A load-sharing beam on a self-driving vehicle swings a few degrees on one pin. The chassis holds that pin on one side of the beam only.

Measure from the outer face of the outer lug, outboard positive. Two 8 mm lugs, reamed in line to 25 mm, lie from 0 to -8 and from -60 to -68. The beam's hub, with two flanged plain bushes of 25 mm bore, fills 0.4 to 59.4; the bush flanges are 35 mm across. The pin has to keep the hub from sliding off, and must go in and come out from the outboard side for service.

The hub carries up to 3100 N, acting at worst 55 mm out from the datum. It works near the floor, among dust and some damp. 600 a year.

An overhung pin is a bending job. At the outer lug the moment is 3100 N x 0.055 m = 170 N m, and a 25 mm shank sees 111 MPa. C45 takes that with plenty left for bumps, so the bushes' 25 mm needs no step.

I turn it from bar to 24.96 mm, which slides into the reamed lugs and runs in the bushes. A 36 mm head, 5 mm thick, covers the bush flange, 0.2 mm clear of it, and keeps the hub on. At the other end a 1.3 mm groove, 127.6 mm from the head, takes a standard retaining ring just behind the inner lug. The bending has died out there, so the groove weakens nothing. With the ring off, the pin pulls out by its head.

The tip is chamfered 1 mm to find the second lug. Blackening gives light protection without changing the fit.

The model, in CadQuery:

```python
"""Pivot pin."""

from math import radians, tan
import cadquery as cq

LEAD_IN, CENTRE_DEPTH = 0.5, 2.6
HUB_Y = (160, 216)
PIN_D = 25
PIN_HEAD = (36, 5)
BUSH_FLANGE = 1.5
LUG_T = 8
LUG_APART = 60
WELD_PLAY = 0.4
LUG_Y = HUB_Y[0] - BUSH_FLANGE - WELD_PLAY  # the outer lug's outer face

PIN_Y = HUB_Y[1] + BUSH_FLANGE + 0.2  # under its head
CLIP_GROOVE = 23.9
CLIP_SLOT = 1.3
CLIP_Z = LUG_Y - LUG_APART - LUG_T - PIN_Y


def make_pivot_pin():
    """Held in two lugs; the beam swings on the part that stands out of them.
    z = 0 is under the head, 59.6 outboard of the outer lug's outer face, and +z points outboard; HUB_Y, LUG_Y and PIN_Y count from the vehicle's middle."""
    r, groove, tip = PIN_D / 2 - 0.02, CLIP_Z, CLIP_Z - 5
    head_r, head_t = PIN_HEAD[0] / 2, PIN_HEAD[1]
    return (
        cq.Workplane("XZ")
        .polyline([
            (0, head_t),
            (head_r - LEAD_IN, head_t),
            (head_r, head_t - LEAD_IN),
            (head_r, 0),
            (r, 0),
            (r, groove),
            (CLIP_GROOVE / 2, groove),
            (CLIP_GROOVE / 2, groove - CLIP_SLOT),
            (r, groove - CLIP_SLOT),
            (r, tip + 1),
            (r - 1, tip),
            (CENTRE_DEPTH * tan(radians(30)), tip),
            (0, tip + CENTRE_DEPTH),
        ])
        .close()
        .revolve(360, (0, 0, 0), (0, 1, 0))
    )


result = make_pivot_pin()
```
